The nose of a small aircraft body is two 1 mm plastic half-shells that meet edge to edge on the centre plane, y = 0. We need a piece inside that backs this seam and gives both edges a glue face at least 2.5 mm wide.

Datum: x forward from the hub axis, z up from the ground. Outside of the skin at the seam, as x: belly z / crown z: 129 to 132: 5/300, 162: 5/289, 202: 5/258, 260: 5/243, 330: 6/223, 390: 11/192, 435: 22/153, 458: 37/120, 467: 54/99, 470: 68/84. Belly and crown slope 3° toward the seam.

Behind the nose stands an end wall, x = 129 to 132, with slots 6.2 mm wide and 8.1 mm deep on the centre plane at belly and roof. A flat roof sheet covers the shells back from x = 179, with its underside at z = 276.

Handling loads only; damp air. 30 a year.

The seam runs over the crown, round the tip and back along the belly, so one flat C-shaped band can back all of it. I laser-cut it from 6 mm plywood and varnish it. Laser cutting follows the nose curve with no tool, and wood takes the glue. Char and varnish don't, so I sand the outer edge and the last 3 mm of both ends clean and keep the varnish off them.

Six millimetres gives each shell edge a land of nearly 3 mm and fits the 6.2 mm slots. The band is 8 mm deep, and the middle stays open.

The outline lies 1.1 mm under the outer skin: 1 mm of shell and 0.1 mm of glue. I take it 3 mm off the centre plane, at the band's side faces, because the sloping belly and crown leave the least height there. Taken at the centre, the band's corners would lift the shells.

Both ends start at x = 129 and pass through the end wall's slots, which hold the band upright while the glue sets. They don't centre its tip: 0.2 mm of play in a 3 mm wall lets the tip, 338 mm ahead, swing about 22 mm sideways. So I set the band square to the wall while that glue is wet, and glue it into the first shell with 3 mm of its thickness standing past the shell's edge all round, within 0.3 mm. The glue between the shells takes another 0.16 mm, so the second edge keeps at least 3 - 0.3 - 0.16 = 2.54 mm and the first 2.7 mm. The top edge is cut flat at z = 276, so the roof sheet lies on it.

The model, in FreeCAD:

```python
"""Nose spine, drawn flat: x forward from the hub axis, y up from the ground (z on the aircraft), thickness along z from 0 to 6. On the aircraft the thickness is centred on the seam."""

import math
import FreeCAD as App
import Part
from FreeCAD import Vector


def sin(degrees):
    return math.sin(math.radians(degrees))


def cos(degrees):
    return math.cos(math.radians(degrees))


def tan(degrees):
    return math.tan(math.radians(degrees))


GLUE = 0.1
SKIN, SIDE, LEAN, RIM_Z, BAY = 1, 122, 6, 276, 132
DRAFT = 3  # the belly falls and the roof rises to the seam
MIDSHIP = (5, 300, SIDE, LEAN, 7, 10)
NOSE = [(BAY, *MIDSHIP), (162, 5, 289, 121, 6, 7, 22), (202, 5, 258, 119, 6, 8, 38), (260, 5, 243, 114, 6, 9, 54), (330, 6, 223, 103, 6, 14, 70),
        (390, 11, 192, 85, 6, 28, 82), (435, 22, 153, 60, 5, 55, 90), (458, 37, 120, 37, 3, 78, 92), (467, 54, 99, 20, 2, 90, 92), (470, 68, 84, 8, 1, 92, 92)]
PLY = 3
BIN = BAY - PLY
SPINE_T = 6
SPINE_DEPTH = 8


def even(rows, count):
    """Rows at even steps, on curves that pass through the given ones and never overshoot; they start parallel to the axis."""
    steps = [math.hypot(b[0] - a[0], max(abs(v - u) for u, v in zip(a[1:4], b[1:4]))) for a, b in zip(rows, rows[1:])]
    rates = [[(v - u) / h for u, v in zip(a, b)] for a, b, h in zip(rows, rows[1:], steps)]
    first = [rates[0][0]] + [0] * (len(rates[0]) - 1)
    slopes = [first, *([2 * p * q / (p + q) if p * q > 0 else 0 for p, q in zip(a, b)] for a, b in zip(rates, rates[1:])), rates[-1]]
    out = []
    for i in range(count):
        s, k = i * sum(steps) / (count - 1), 0
        while k < len(steps) - 1 and s > steps[k]:
            s, k = s - steps[k], k + 1
        t, h = s / steps[k], steps[k]
        weights = ((1 + 2 * t) * (1 - t) ** 2, t * t * (3 - 2 * t), t * (1 - t) ** 2 * h, t * t * (t - 1) * h)
        out.append([sum(w * v for w, v in zip(weights, values)) for values in zip(rows[k], rows[k + 1], slopes[k], slopes[k + 1])])
    return out


def line(start, end):
    return Part.LineSegment(start, end).toShape()


def blend(start, corner, end, fullness=0.55):
    curve = Part.BezierCurve()
    curve.setPoles([start, start + (corner - start) * fullness, end + (corner - end) * fullness, end])
    return curve.toShape()


def cabin_outline(x, keel, crown, width, lean, chine, shoulder, inset):
    """The left half of the cabin across, at station x: belly, chine, flat side, shoulder and roof."""
    keel, crown, width = keel + inset[0], crown - inset[1], width - inset[2] / cos(lean)
    rise, slope = tan(DRAFT), tan(lean)
    low, high = (width - keel * slope) / (1 + rise * slope), (width - crown * slope) / (1 - rise * slope)
    bottom, bilge = Vector(x, 0, keel), Vector(x, low, keel + low * rise)
    top, eave = Vector(x, 0, crown), Vector(x, high, crown - high * rise)
    side, less = eave - bilge, inset[2] * 0.8
    up = Vector(side).normalize()
    a = bilge + (bottom - bilge).normalize() * (low * chine / 100 - less)
    b = bilge + up * (side.Length * chine / 200 - less)
    c = eave - up * (side.Length * shoulder / 200 - less)
    d = eave + (top - eave).normalize() * (high * shoulder / 100 - less)
    return Part.Wire([line(bottom, a), blend(a, bilge, b), line(b, c), blend(c, eave, d), line(d, top), line(top, bottom)])


def cabin_sections(rows, depth):
    """Sections at that depth under the skin; the closed end also draws back by the depth."""
    rows, wires = even(rows, 26), []
    for k, (x, *row) in enumerate(rows):
        a, b = rows[max(k - 1, 0)], rows[min(k + 1, len(rows) - 1)]
        waist = b[3] - a[3] - (tan(b[4]) - tan(a[4])) * (row[0] + row[1]) / 2
        slopes = [math.degrees(math.atan2(abs(change), abs(b[0] - a[0]))) * (k > 0) for change in (b[1] - a[1], b[2] - a[2], waist)]
        back = sum(map(sin, slopes)) / 3
        wires.append(cabin_outline(x - depth * back, *row, [depth * (1 - back * sin(s)) / cos(s) for s in slopes]))
    return wires


def half_cabin(depth):
    """The left half of the cabin as a solid: straight bay and nose."""
    nose = cabin_sections(NOSE, depth)
    bay = Part.Face(nose[0]).extrude(Vector(-2 * BAY, 0, 0))
    return bay.fuse(Part.makeLoft(nose, True, False, False, 8))


def rectangle(start, end, height):
    """A flat face between two stations, from the ground up."""
    return Part.Face(Part.makePolygon([
        Vector(start, 0, 0), Vector(end, 0, 0), Vector(end, height, 0), Vector(start, height, 0), Vector(start, 0, 0)]))


def inset_curve(edges, amount):
    """One curve from rear to front, that far above the edges; a negative amount puts it below them."""
    points = []
    for e in edges:
        first, last = e.ParameterRange
        count = math.ceil(e.Length)
        for i in range(count + 1):
            u = first + (last - first) * i / count
            p, t = e.valueAt(u), e.tangentAt(u)
            reach = math.copysign(amount, amount * t.x)
            points.append(Vector(p.x - t.y * reach, p.y + t.x * reach, 0))
    points.sort(key=lambda p: p.x)
    spaced = points[:1]
    for p in points[1:]:
        if (p - spaced[-1]).Length > 0.2:  # edges share their end points
            spaced.append(p)
    curve = Part.BSplineCurve()
    curve.interpolate(spaced)
    return curve


def spine_ring(start, end):
    """A band inside the seam, round the cabin's side view between two stations, open at the first."""
    cabin = half_cabin(SKIN + GLUE).rotated(Vector(0, 0, 0), Vector(1, 0, 0), -90).translated(Vector(0, 0, SPINE_T / 2))
    view = rectangle(start, end, 2 * RIM_Z).common(cabin).Faces[0]
    curves = [e for e in view.Edges if not isinstance(e.Curve, Part.Line)]
    tip_y = (NOSE[-1][1] + NOSE[-1][2]) / 2
    belly = inset_curve([e for e in curves if e.CenterOfMass.y < tip_y], SPINE_DEPTH)
    roof = inset_curve([e for e in curves if e.CenterOfMass.y > tip_y], -SPINE_DEPTH)

    rear = start - SPINE_DEPTH
    low, high = Vector(rear, belly.StartPoint.y, 0), Vector(rear, roof.StartPoint.y, 0)
    inside = Part.Face(Part.Wire([
        belly.toShape(), line(belly.EndPoint, roof.EndPoint), roof.toShape(),
        line(roof.StartPoint, high), line(high, low), line(low, belly.StartPoint)]))
    front = max(v.X for v in view.Vertexes)
    inside = inside.common(rectangle(0, front - SPINE_DEPTH, RIM_Z - SPINE_DEPTH))
    return view.common(rectangle(0, end, RIM_Z)).cut(inside).Faces[0]


ring = spine_ring(BIN, NOSE[-1][0])
part = ring.extrude(Vector(0, 0, SPINE_T))

result = part
Part.show(result)
```
